Carrying a robot's arm column and turning it at up to 360 degrees/s is this part's job, with 4.8 N m of drive torque and about 13 N m of tilt. Heights count from the underside of its bearings, a pair of 50 mm bore with spacers, 55.5 mm high in all, whose inner rings are 55 mm outside; a ring clamps them from below with a 36 mm spigot and four M3 screws on a 43 mm circle. A 10 mm AT3 belt from a 25-tooth pinion runs at height 77 and must be geared down 4:1; the column's end face lies at 83, with a 60 mm seat 10 mm deep and six M3 threads on a 67 mm circle; a 5 mm stop pin at radius 40.5 and 45 degrees must meet a fixed buffer whose top is at 70, on a pin that ends at 70.5; a coil of cables 28.2 mm across passes up the middle, and 400 are built a year.

Journal, pulley and column seat must run true to each other, so they are one piece, turned from 6061-T6 and hobbed. The weakest section, 50 mm outside and 36 mm inside, sees 13 N m / 8,970 mm³ = 1.4 MPa, so aluminium is ample.

Gearing 25 teeth down by four asks for 100. The toothed rim is 95.1 mm across and 12 mm wide, from height 71 to 83, which passes the buffer's pin by 0.5 mm. Under it the neck is 54 mm, so it touches only the bearing's inner ring.

The journal starts 0.3 mm above the bearings' underside. The clamping ring therefore bears on the bearing, not on the spindle. A 59.96 mm spigot, 4 mm high, centres the column, and six countersunk screws enter from below through the pulley. The stop pin is pressed into the same rim. The bore is 36 mm for the coil and opens to 52 mm at the top.

The model, in build123d:

```python
"""Rotation spindle."""

import math
from dataclasses import dataclass
from build123d import *

MID_HEADING = 270
EDGE = 0.3  # lead-in and edge break
SLIP = 0.04  # play of a spigot in its seat
NIP = 0.3  # how far a stack of bearing rings stands proud, so that its cap bears on the rings
PITCH = {2.5: 0.45, 3: 0.5, 4: 0.7, 5: 0.8, 6: 1}
CLEARANCE = {2.5: 2.9, 3: 3.4, 4: 4.5, 5: 5.5, 6: 6.6}
COUNTERBORE = {3: 6.5, 4: 8, 5: 9.5}
DOWEL_GRIP = 0.03
CARRIAGE_Z = 90
CARRIAGE_H = 60
CARRIAGE_LIP = 3
MOTOR_PLATE_Z = CARRIAGE_Z + CARRIAGE_H
WAVE_SPRING = (64.5, 60, 1.5)  # outside, bore and fitted height; 3 when free
STOP_R = 40.5
STOP_ANGLE = 45
STOP_PIN_D = 5
COLUMN_Z = 176
COLUMN_SEAT = 60
COLUMN_CIRCLE = 67
SPINDLE_Z = CARRIAGE_Z + CARRIAGE_LIP
SPINDLE_BORE = 36
SPINDLE_CIRCLE = 43
AT3 = (3, 10, 0.8, 0.41, 1.1, 2.53, 1.5)
ROTATION_TEETH = 100
DRIVE_FACE = 12
B71810 = (50, 65, 7, 55)
FLIP = Rot(180, 0, 0)


def polar(radius, angle):
    return radius * math.cos(math.radians(angle)), radius * math.sin(math.radians(angle))


def circle(diameter, count, start=0, centre=(0, 0)):
    return [(centre[0] + x, centre[1] + y) for x, y in (polar(diameter / 2, start + k * 360 / count) for k in range(count))]


def under(z, points):
    return [Pos(x, y, z) * FLIP for x, y in points]


@dataclass
class Holes:
    """Like holes. Each place lies on the face, with its z axis pointing out of it."""

    places: list
    d: float
    depth: float  # of the full diameter
    blind: bool = False
    tap: float = 0
    tap_depth: float = 0
    sink: float = 0  # diameter of a 90 degree countersink
    bore: tuple = (0, 0)  # diameter and depth of a counterbore
    reamed: bool = False

    def seats(self, *frames):
        """Where the heads of the screws bear."""
        return [frame * place * Pos(0, 0, -self.bore[1]) for frame in frames or [Pos()] for place in self.places]


def clear(size, places, depth, sunk=False, recess=0):
    return Holes(places, CLEARANCE[size], depth, sink=round(2.24 * size, 2) * sunk, bore=(COUNTERBORE[size], recess) if recess else (0, 0))


def tapped(size, places, depth, through=False):
    core = round(size - PITCH[size], 2)
    return Holes(places, core, depth if through else depth + 3 * PITCH[size], not through, size, depth)


def pinned(size, places, depth, blind=False):
    """A press fit for a pin."""
    return Holes(places, size - DOWEL_GRIP, depth, blind, reamed=True)


def revolved(points):
    """The solid that an outline of (radius, z) sweeps about z."""
    with BuildPart() as part:
        with BuildSketch(Plane.XZ):
            Polygon(*dict.fromkeys(points), align=None)
        revolve(axis=Axis.Z)
    return part.part


def drill(holes):
    for h in holes.values():
        r = h.d / 2
        outer = h.tap / 2 or r
        mouth = [(outer, 0)]
        if h.sink:
            mouth = [(h.sink / 2, 0), (outer, outer - h.sink / 2)]
        if h.bore[1]:
            mouth = [(h.bore[0] / 2, 0), (h.bore[0] / 2, -h.bore[1]), (outer, -h.bore[1])]
        thread = [(outer, -h.tap_depth), (r, -h.tap_depth)] if h.tap and h.blind else []
        end = [(r, -h.depth), (0, -h.depth - 0.3 * h.d)] if h.blind else [(outer, -h.depth), (0, -h.depth)]
        tool = revolved([(0, 0), *mouth, *thread, *end])
        with Locations(*h.places):
            add(tool, mode=Mode.SUBTRACT)


def lathe_outline(outside, inside=(), start=0, lead=None):
    """The outer and inner line of a turned piece as (radius, z), both rising, with every sharp edge broken.
    A step is (diameter, z of its end), a cone (diameter, end diameter, z); lead gives chamfers of another size, or 0 for none, by (diameter, z)."""
    lines = []
    for steps, side in ((outside, 1), (inside, -1)):
        z, points, line = start, [], []
        for step in steps:
            points += [(step[0] / 2, z), (step[-2] / 2, z := step[-1])]
        points = list(dict.fromkeys(points))
        ends = [(p[0] - 5 * side, p[1]) for p in (points[0], points[-1])] if points else [None, None]
        for before, (r, z), after in zip([ends[0], *points], points, [*points[1:], ends[1]]):
            a, b = Vector(before) - Vector(r, z), Vector(after) - Vector(r, z)
            size = (lead or {}).get((2 * r, z), min(EDGE, a.length / 2.5, b.length / 2.5))
            if abs(a.dot(b)) < 1e-9 and side * a.cross(b).Z < 0:
                line += [(round(r + size * v.X / v.length, 4), round(z + size * v.Y / v.length, 4)) for v in (a, b)]
            else:
                line.append((r, z))
        lines.append(line)
    return lines[0], lines[1] or [(0, start), (0, outside[-1][-1])]


def turned(outline):
    return revolved(outline[0] + outline[1][::-1])


def pulley_d(belt, teeth):
    return round(teeth * belt[0] / math.pi - belt[3], 2)


def grooves(belt, teeth):
    """The zero-gap grooves of a timing pulley: each has the section of the belt's tooth, which it holds on both flanks."""
    height, root_w, tip_w = belt[4:]
    rim, flank = math.sqrt(pulley_d(belt, teeth) ** 2 - root_w ** 2) / 2, (root_w - tip_w) / 2 / height
    side = [(rim + rise, root_w / 2 + rise * flank) for rise in (-height, 0.1)]
    with BuildSketch() as sketch:
        with PolarLocations(0, teeth):
            Polygon(*[(x, -y) for x, y in side], *side[::-1], align=None)
    return sketch.sketch


JOURNAL_L, ROTATION_PULLEY = MOTOR_PLATE_Z - WAVE_SPRING[2] - SPINDLE_Z, (COLUMN_Z - DRIVE_FACE - SPINDLE_Z, COLUMN_Z - SPINDLE_Z)
SPINDLE_OUTLINE = lathe_outline(
    [(B71810[0], JOURNAL_L), (B71810[3] - 1, ROTATION_PULLEY[0]), (pulley_d(AT3, ROTATION_TEETH), ROTATION_PULLEY[1]), (COLUMN_SEAT - SLIP, ROTATION_PULLEY[1] + 4)],
    [(SPINDLE_BORE, ROTATION_PULLEY[0]), (SPINDLE_BORE, 52, ROTATION_PULLEY[1] + 4)], NIP, {(B71810[0], NIP): 0.8})
SPINDLE_HOLES = {
    "column screws": clear(3, under(ROTATION_PULLEY[0], circle(COLUMN_CIRCLE, 6)), DRIVE_FACE, sunk=True),
    "end ring": tapped(3, under(NIP, circle(SPINDLE_CIRCLE, 4)), 9),
    "stop pin": pinned(STOP_PIN_D, under(ROTATION_PULLEY[0], [polar(STOP_R, STOP_ANGLE + 270 - MID_HEADING)]), DRIVE_FACE),
}

with BuildPart() as part:
    add(turned(SPINDLE_OUTLINE))
    extrude(Pos(0, 0, ROTATION_PULLEY[0]) * grooves(AT3, ROTATION_TEETH), DRIVE_FACE, (0, 0, 1), mode=Mode.SUBTRACT)
    drill(SPINDLE_HOLES)

result = part.part
```
